The 10 L pesticide tank of a drone is filled by hand many times a day. Its mouth needs a closure that wet gloves can turn.

- Datum: base of the neck, on its axis, z outward.
- The neck has a flange up to z = 3 and a male M102 x 3 thread from z = 9 to 17. It narrows to 97 mm above z = 19.8 and ends at z = 21.8 in a sealing bead, 1 mm wide, round an 86 mm bore.
- A flat rubber ring, 80 x 100 x 2 mm, must stay in the closure when it is off, and be replaceable. Closed, the bead sinks 0.3 mm into it.
- The pump draws up to 3.5 L/min. A breather valve snaps into an 8 mm hole in a 2 mm wall.
- Sun, pesticide, knocks.
- 400 a year.

Polypropylene resists the chemicals, and injection moulding gives grip and top in one shot. It must be a UV-stabilised grade: plain polypropylene turns brittle in the sun, and a knock would then crack the thin skirt. At 400 a year a simple tool is enough, so the thread and the rubber ring's groove, both undercuts, are left out of it and turned afterwards.

That groove is 101 mm across and 2.5 mm high, behind a lip of 98.75 mm. The 100 mm ring snaps past the lip and stays; the neck's 97 mm nose still passes. The seat is at z = 23.5, so the 2 mm ring meets the bead 0.3 mm early, as asked.

The cap is 110 mm across and runs from z = 4, 1 mm clear of the flange, to 26. Twelve ribs, 12 mm wide, give gloves a hold and back up the skirt, which is only about 2 mm thick outside the thread; that is its weak place. The top is 2 mm thick where the breather's 8 mm hole goes through, 28 mm from the axis and well inside the neck's bore.

CAD program (CadQuery, mm):

```python
"""Filler cap."""

from math import radians, tan
import cadquery as cq

FILLER_THREAD = 102
FILLER_D = 110
FILLER_LOW = 4
FILLER_TOP = 26
FILLER_RIBS = 12
FILLER_VENT = (-24, -14)
LINER_GROOVE = 101
LINER_WIDTH = 2.5
LINER_LIP = 98.75
LINER_CORE = 98.2
LIP_THICK = 0.8


def oblong(x0, x1, y0, y1, r):
    return (
        cq.Sketch()
        .push([((x0 + x1) / 2, (y0 + y1) / 2)])
        .rect(x1 - x0, y1 - y0)
        .reset()
        .vertices()
        .fillet(r)
        .reset()
    )


def cylinder(d, z0, z1, spot=(0, 0)):
    return cq.Workplane("XY", origin=(*spot, z0)).circle(d / 2).extrude(z1 - z0)


FILLER_UNDER = FILLER_TOP - 2.5
LINER_TOP = FILLER_UNDER - 0.2  # the grooving bar stays off the cap's floor
LIP_LOW = LINER_TOP - LINER_WIDTH - LIP_THICK


def filler_cap_body():
    r = FILLER_D / 2
    cap = (
        cq.Workplane("XZ")
        .polyline([
            (0, FILLER_LOW),
            (r, FILLER_LOW),
            (r, FILLER_LOW + 2.5),
            (r - 1.7, FILLER_LOW + 3.5),
            (r - 2, FILLER_TOP),
            (r - 7, FILLER_TOP),
            (r - 8, FILLER_TOP - 0.5),
            (7, FILLER_TOP - 0.5),
            (6, FILLER_TOP),
            (0, FILLER_TOP),
        ])
        .close()
        .revolve(360, (0, 0), (0, 1))
        .faces(">Z")
        .edges(cq.selectors.RadiusNthSelector(-1))
        .fillet(2)
    )

    z0, z1 = FILLER_LOW + 1, FILLER_TOP - 2.5
    lean = (z1 - z0) * tan(radians(1))
    foot = oblong(r - 4, r - 0.3, -6, 6, 1.2)
    head = oblong(r - 4 + lean, r - 0.3 - lean, -6 + lean, 6 - lean, 1.2 - lean)
    rib = (
        cq.Workplane("XY", origin=(0, 0, z0))
        .placeSketch(foot, head.moved(cq.Location(cq.Vector(0, 0, z1 - z0))))
        .loft(ruled=True)
    )
    for k in range(FILLER_RIBS):
        cap = cap.union(rib.rotate((0, 0, 0), (0, 0, 1), k * 360 / FILLER_RIBS))
    return cap


result = (
    filler_cap_body()
    .cut(cylinder(FILLER_THREAD, FILLER_LOW, LIP_LOW))
    .cut(cylinder(LINER_CORE, LIP_LOW, FILLER_UNDER))
    .cut(cylinder(LINER_LIP, LIP_LOW, LINER_TOP))
    .cut(cylinder(LINER_GROOVE, LINER_TOP - LINER_WIDTH, LINER_TOP))
    .cut(cylinder(8, FILLER_UNDER, FILLER_TOP, FILLER_VENT))
)
```
